When a small breaker is switched on, its toggle pushes a catch through this part, which turns freely at both ends.
- Toggle: blind hole, 1.64 mm across and 5 mm deep
- Catch: through hole, 1.64 mm across, in 2.1 mm of thickness
- The holes are parallel, 13.09 mm apart, and start in one plane; both mouths are countersunk to 2.4 mm
- A case wall lies 2.1 mm above that plane and closes the space after assembly
- Load: 21 N of push, slightly more at dead centre
- The toggle swings 86°, the catch up to 74°
- Laid in from the open side, without tools
- Indoor use, no lubrication later
- 2,000,000 a year

Both holes open to the same side, so a staple of round wire does the job: it drops in, and the case wall keeps it there. It is bent from hard-drawn 304 wire, 1.5 mm thick, which runs in the holes with 0.07 mm all round.

The bar lies 0.25 mm above the toggle and catch and 0.35 mm under the wall. It can't lift far enough for a leg to leave its hole. The legs are unequal because the holes are. One enters the toggle by 4.6 mm; the other passes through the catch and stands out 0.2 mm.

The bends have an inner radius of 0.75 mm and end 0.5 mm inside the holes, where the countersinks make room for them.

The push acts beside the bar and bends the legs. Taken halfway down the longer one, it gives 21 × 3.3/0.33 = 210 MPa, which hard-drawn wire carries easily.

The part in CadQuery (millimetres):

```python
"""Link. The origin is on the bar's middle line over the toggle's hole, 1 mm above the plane in which both holes start."""

from math import cos, dist, radians, sin
import cadquery as cq


def polar(radius, angle, centre=(0, 0)):
    return centre[0] + radius * cos(radians(angle)), centre[1] + radius * sin(radians(angle))


def turned(point, angle, centre=(0, 0)):
    return polar(point[1], angle + 90, polar(point[0], angle, centre))


HUB = (-56.6, -9.2)
PIVOT = (-42.5, 7.5)
CRANK_R, CRANK_ON = 4.8, 50.5  # at ON the toggle stands 22 degrees past dead centre
LINK_D = 1.5
LINK_LEGS = (5.6, 3.3)
CATCH_AT = polar(10.1, 162)
EYE_R = 3.3
EYE_ON = 283
LATCHED_EYE = polar(EYE_R, EYE_ON, CATCH_AT)
LINK_LENGTH = dist(polar(CRANK_R, CRANK_ON, HUB), turned(LATCHED_EYE, 0, PIVOT))

path = (
    cq.Workplane("XZ")
    .moveTo(0, -LINK_LEGS[0])
    .lineTo(0, -LINK_D)
    .tangentArcPoint((LINK_D, 0), relative=False)
    .lineTo(LINK_LENGTH - LINK_D, 0)
    .tangentArcPoint((LINK_LENGTH, -LINK_D), relative=False)
    .lineTo(LINK_LENGTH, -LINK_LEGS[1])
)

result = cq.Workplane("XY", origin=(0, 0, -LINK_LEGS[0])).circle(LINK_D / 2).sweep(path)
```
